On a robot's steered wheel fork, a 6.5 mm cable comes up 45 mm from the steering axis and must wind on and off round that axis as the fork turns 90° each way. Taking the fork's top face and the steering axis as datum, the fork is 60 mm wide, a 50 mm boss rises through the part's middle, the cable leaves its connector 19 mm below the face and comes up through a 22 mm hole in the fork, centred 41 mm from the axis, and a fixed cup leaves it a flat room from 2.7 to 9.7 mm above, with a 94 mm hole in the cup's floor. The cable allows fixed bends of 3 diameters and moving bends of 5, pulls with about 1 N, and leaves to one hand at two of the robot's four wheels and to the other hand at the other two; 200 parts a year would best be all alike.

The cable needs a core of at least 32.5 mm bend radius and a smooth way from vertical to flat.

- **Core:** 66 mm across, so the cable's centre runs at about 36 mm radius. A nose reaches out to where the cable comes up and leads the next turn past it.
- **Flange:** 92 mm across and 2.7 mm thick. It fills the cup's hole with 1 mm to spare all round, level with the cup's floor, so the cable slides from one to the other without a step.
- **Groove:** 6.8 mm wide, bent at 20.8 mm radius, 3.2 diameters. There is one for each hand, mirrored, so one part serves all corners.
- **Height:** 8.5 mm, 1.2 mm under the cup's lid.
- **Location:** a 50.4 mm bore fits the boss, and two ribs, 2.5 mm deep, stand 0.2 mm off the fork's sides and stop it turning. Adhesive does the rest at 1 N.

The curved grooves rule out simple milling, so it is sintered in black PA12.

The model, in CadQuery:

```python
"""Cable reel. The cable comes up through its nose, which leads the next turn past it. It has a groove for each hand of wheel.

The z axis is the steering axis and counts from the floor: the fork's top face is at z = 188. The cable comes up on the -Y side."""

from math import acos, cos, degrees, radians, sin, tan
import cadquery as cq

CABLE_BEND = 3.2  # radius of a cable's fixed bends, in diameters
LEAD_IN = 0.5
FORK_W = 60
CROWN_Z = (178, 188)
PLUG_Z = (146, 169)
PULLEY_BOSS = 50
GUARD_Z = (197.7, 222)
COIL_D = 6.5
COIL_ROOM = 7
COIL_START = -45
REEL_D = 92
REEL_CORE = 66
REEL_TOP = 196.5
REEL_ROUND = 1.5
REEL_PLAY = 0.2
REEL_GROOVE, REEL_MOUTH, REEL_RIB = 6.8, (5.5, 17), (3, 30, 2.5)  # the cable's groove; width and length of its open part; the ribs beside the fork


def block(x, y, z):
    """A box between three pairs of limits."""
    return cq.Workplane("XY", origin=(x[0], y[0], z[0])).box(x[1] - x[0], y[1] - y[0], z[1] - z[0], centered=False)


def rod(d, low, high):
    return cq.Workplane("XY", origin=(0, 0, low)).circle(d / 2).extrude(high - low)


COIL_FLOOR, COIL_Z, COIL_R = GUARD_Z[0] - COIL_ROOM, GUARD_Z[0] - COIL_ROOM / 2, (REEL_CORE + COIL_ROOM) / 2
REEL_BEARING = degrees(acos(COIL_R / -COIL_START))  # where the cable meets the core


def coil_plane(radius, bearing):
    """An upright plane that touches a circle round the steering axis at the coil's height. The bearing counts from -Y."""
    s, c = sin(radians(bearing)), cos(radians(bearing))
    return cq.Plane(origin=(radius * s, -radius * c, COIL_Z), xDir=(c, s, 0), normal=(s, -c, 0))


def reel_way():
    """The cable's line from the wheel connector to the reel's core."""
    reach = COIL_R * tan(radians(REEL_BEARING))
    bend = CABLE_BEND * COIL_D
    return (
        cq.Workplane(coil_plane(COIL_R, REEL_BEARING))
        .moveTo(-reach, PLUG_Z[1] - COIL_Z)
        .lineTo(-reach, -bend)
        .tangentArcPoint((bend - reach, 0), relative=False)
        .lineTo(0, 0)
    )


foot, (mouth, open_length), (rib, rib_length, rib_depth) = CROWN_Z[1], REEL_MOUTH, REEL_RIB
spread_x, side = REEL_D * tan(radians(REEL_BEARING)), FORK_W / 2 + REEL_PLAY

wedge = (
    cq.Workplane("XY", origin=(0, 0, foot))
    .polyline([(0, 0), (-spread_x, -REEL_D), (spread_x, -REEL_D)])
    .close()
    .extrude(REEL_TOP - foot)
)
nose = (
    rod(REEL_CORE, foot, REEL_TOP)
    .translate((0, COIL_START + REEL_CORE / 2, 0))
    .intersect(wedge)
    .edges("|Z and (not >Y)")
    .fillet(REEL_ROUND)
)
fork_rib = (
    block((side, side + rib), (-rib_length, 0), (foot - rib_depth, foot))
    .edges("<Z and <X")
    .chamfer(2 * LEAD_IN)
)
groove = cq.Workplane("XY", origin=(0, COIL_START, PLUG_Z[1])).circle(REEL_GROOVE / 2).sweep(reel_way())
opening = (
    cq.Workplane(coil_plane(COIL_R, REEL_BEARING))
    .center(-open_length / 2, COIL_ROOM / 2)
    .box(open_length, COIL_ROOM, mouth)
)

reel = (
    rod(REEL_CORE, foot, REEL_TOP)
    .union(nose)
    .union(rod(REEL_D, foot, COIL_FLOOR))
    .union(fork_rib)
    .cut(groove)
    .cut(opening)
    .intersect(block((0, REEL_D), (-REEL_D, REEL_D), (CROWN_Z[0], GUARD_Z[1])))
    .mirror("YZ", union=True)
    .cut(rod(PULLEY_BOSS + 2 * REEL_PLAY, foot, REEL_TOP))
)

result = reel
```
